The pull on an optical cable is carried by its aramid yarn. This piece passes that pull to the plug's two shells. Datum: its axis and its inner end; sizes in mm.

- Shells: an annular groove Ø5.8 x 1.1 across both, then a bore of Ø4.5 toward the cable. They are closed over the piece from either side.
- Yarn: laid over the piece from the cable side, 0.15 thick all round, and clamped by a soft brass sleeve of 3.9 bore, closed from outside over 3.0 mm next to the shells' groove.
- Two coated fibres, Ø0.25 and 1.7 apart, run through the middle and must not be nicked or squeezed.
- Load: 90 N along the cable.
- Yearly need: 200,000.

The part is round, small and loaded in line, and it needs clean edges near glass. That suits free-cutting brass, turned from bar in one chucking.

A flange of Ø5.6 x 1.0 mm fills the groove and bears on the step down to Ø4.5. At 90 N that is 90 / 8.7 = 10 MPa on the shells. The barrel is Ø3.6 mm, which leaves exactly the yarn's 0.15 mm under the sleeve before it is closed. It runs 3.0 mm beyond the flange, as long as the clamped length.

Two grooves, 0.5 mm wide and cut to Ø3.3, give the yarn somewhere to be pressed into. They are the weakest section: 90 / 3.24 = 28 MPa.

The Ø2.6 bore clears the pair of fibres, 1.95 mm across, by 0.3 mm a side. Its mouth at the flange is chamfered 0.4 mm, where the fibres bend away. The barrel's end has a 0.2 mm chamfer for the yarn. The bore's edge at this end has a 0.1 mm chamfer too, free of burrs: the fibres enter here, and a sharp edge with a burr from parting off could nick them. A small boring tool cuts it through the bore before the piece is parted off, and 0.2 mm of flat end face remains.

The part in OpenSCAD (millimetres):

```openscad
// Anchor.

$fn = 96;

ANCHOR_D = 3.6;
ANCHOR_BORE = 2.6;
ANCHOR_FLANGE = 5.6;
ANCHOR_FLANGE_T = 1.0;
ANCHOR_INLET = 0.1;
ANCHOR_L = 4.0;
ANCHOR_CHAMFER = 0.2;
ANCHOR_MOUTH = 0.4;
GROOVES = [1.7, 2.7];
GROOVE_W = 0.5;
GROOVE_D = 3.3;

eps = 0.01;

module body() {
    cylinder(d = ANCHOR_D, h = ANCHOR_L - ANCHOR_CHAMFER);
    translate([0, 0, ANCHOR_L - ANCHOR_CHAMFER])
        cylinder(d1 = ANCHOR_D, d2 = ANCHOR_D - 2 * ANCHOR_CHAMFER, h = ANCHOR_CHAMFER);
    cylinder(d = ANCHOR_FLANGE, h = ANCHOR_FLANGE_T);
}

module groove() {
    difference() {
        cylinder(d = ANCHOR_FLANGE, h = GROOVE_W);
        translate([0, 0, -eps])
            cylinder(d = GROOVE_D, h = GROOVE_W + 2 * eps);
    }
}

// Cone that chamfers the edge of the bore at z = 0, with the bore going up
module bore_chamfer(size) {
    translate([0, 0, -eps])
        cylinder(
            r1 = ANCHOR_BORE / 2 + size + eps,
            r2 = ANCHOR_BORE / 2 - eps,
            h = size + 2 * eps
        );
}

module anchor() {
    difference() {
        body();

        for (z = GROOVES)  // the yarn is pressed into these
            translate([0, 0, z])
                groove();

        translate([0, 0, -eps])
            cylinder(d = ANCHOR_BORE, h = ANCHOR_L + 2 * eps);

        bore_chamfer(ANCHOR_MOUTH);

        translate([0, 0, ANCHOR_L])
            mirror([0, 0, 1])
                bore_chamfer(ANCHOR_INLET);  // the fibres enter here: no burrs
    }
}

anchor();
```
